This plate carries one arm's bearing housing and drive inside a display robot.

- Datum: the shoulder axis; x runs to the back, z up.
- Posts: M4 fixings at x −203 and +127, z ±45. The posts are 20 mm wide.
- Bearing housing: four M5 threads on a 71 mm circle, on the x and z axes. The plate must also hold a bearing's 47 mm outer ring in the housing and pass the shaft and a 31 mm spacer on it.
- Gear motor: shaft at x −89.4; M4 holes 15 mm either side of it, at z −35 and +13; 13 mm pilot.
- An endless belt joins motor and shaft. It goes on with the motor 10 mm nearer the axis, and needs up to 1.5 mm the other way for tension.
- Support for the motor shaft's end: two M5 posts at x −117.4, z ±22.
- Cables: a 25 mm bush at x +77.
- Loads: 24 N of arm, 130 mm outside the plate; 53 N forward, 143 mm outside it, when a visitor leans on the hand; 8 N m of drive torque.
- Two a year, left and right.

All the interfaces lie in one plane, so a flat plate is enough: 4 mm aluminium, 349 × 126 mm, laser-cut in one pass. No hole is threaded or countersunk, so the same plate turns up on the left and the right.

The middle hole is 41 mm. It passes the spacer and leaves a 3 mm lip behind the bearing's outer ring, so the plate closes the housing.

The motor needs 11.5 mm of travel for the belt. Its pilot and four screws therefore sit in slots along x, 10 mm toward the axis and 1.5 mm away, which saves a tensioner.

A 56 × 80 mm window ahead of the motor saves weight. It leaves two strips of 23 mm. The visitor's push is the hardest load: 53 N × 0.143 m = 7.6 N m, which bends the plate between posts 330 mm apart. Beside the shaft's hole that is 7.6 × 203 / 330 = 4.7 N m, or 24 MPa on 74 mm of width.

The part in CadQuery (millimetres):

```python
"""Shoulder plate. About the shoulder's axis; x runs to the robot's back, y up (the brief's z), z through the thickness."""

import math
import cadquery as cq

CLEAR = {3: 3.4, 4: 4.5, 5: 5.5, 6: 6.6, 10: 11}  # clearance holes
OUTBOARD_POSTS = [(-28, -22), (-28, 22)]
POST = 20
POST_Y = (-115, 215)
BACK = POST_Y[1] + POST / 2
SHOULDER_BEARING = (25, 32, 47)
LIP_STEP = 6
SHOULDER_Y = 88
SHOULDER_Z = 478
PLATE_T, PLATE_H, PLATE_SCREW, LOOM_WAY, LOOM_HOLE = 4, 126, 45, 77, 25
PLATE_WINDOW, PLATE_WINDOW_AT = (56, 80), -157
SHOULDER_PCD = 71
ARM_TEETH = (60, 25)
ARM_BELT_TEETH = 80
WORM_HOLES = [(x, y) for x in (-35, 13) for y in (-15, 15)]
BELT_TAKE_UP = (10, 1.5)  # the motor slides in so far to pass the belt over the flanges, and out to tighten it
HTD = dict(pitch=5, land=0.572, back=1.17, groove=3.2, deep=2.16, width=9, flange=1.5, rim=3.5)


def polar(radius, degrees):
    return radius * math.cos(math.radians(degrees)), radius * math.sin(math.radians(degrees))


def circle_of(diameter, count, start=0):
    return [polar(diameter / 2, start + 360 * k / count) for k in range(count)]


def belt_centres(form, teeth, belt_teeth):
    """Distance between two pulleys for a belt of that many teeth."""
    big, small = (n * form["pitch"] / (2 * math.pi) for n in teeth)
    centres = belt_teeth * form["pitch"] / 4
    for _ in range(20):
        slant = math.asin((big - small) / centres)
        centres = (belt_teeth * form["pitch"] - big * (math.pi + 2 * slant) - small * (math.pi - 2 * slant)) / (2 * math.cos(slant))
    return centres


ARM_CENTRES = round(belt_centres(HTD, ARM_TEETH, ARM_BELT_TEETH), 2)
PLATE_SCREWS = [(y, SHOULDER_Z + z) for y in POST_Y for z in (-PLATE_SCREW, PLATE_SCREW)]
WORM_SCREWS = [(-ARM_CENTRES + y, x) for x, y in WORM_HOLES]


def take_up_slots(width, points, travel, toward):
    """Slots in which a motor slides so far toward its large pulley, and so far away from it."""
    dx, dy = polar((travel[0] - travel[1]) / 2, toward)
    return (
        cq.Workplane("XY")
        .pushPoints([(x + dx, y + dy) for x, y in points])
        .slot2D(sum(travel) + width, width, toward)
        .extrude(PLATE_T)
    )


front, back = POST_Y[0] - POST / 2 - SHOULDER_Y, BACK - 1 - SHOULDER_Y
window = (
    cq.Workplane("XY", origin=(PLATE_WINDOW_AT, 0, 0))
    .box(*PLATE_WINDOW, PLATE_T, centered=(True, True, False))
    .edges("|Z")
    .fillet(10)
)
plate = (
    cq.Workplane("XY", origin=((front + back) / 2, 0, 0))
    .box(back - front, PLATE_H, PLATE_T, centered=(True, True, False))
    .edges("|Z")
    .fillet(5)
    .faces(">Z")
    .workplane(origin=(0, 0, 0))
    .pushPoints([(0, 0)])
    .hole(SHOULDER_BEARING[2] - LIP_STEP)
    .pushPoints([*circle_of(SHOULDER_PCD, 4), *[(x - ARM_CENTRES, y) for x, y in OUTBOARD_POSTS]])
    .hole(CLEAR[5])
    .pushPoints([(y - SHOULDER_Y, z - SHOULDER_Z) for y, z in PLATE_SCREWS])
    .hole(CLEAR[4])
    .pushPoints([(LOOM_WAY, 0)])
    .hole(LOOM_HOLE)
    .cut(take_up_slots(14, [(-ARM_CENTRES, 0)], BELT_TAKE_UP, 0))
    .cut(take_up_slots(CLEAR[4], WORM_SCREWS, BELT_TAKE_UP, 0))
    .cut(window)
)

result = plate
```
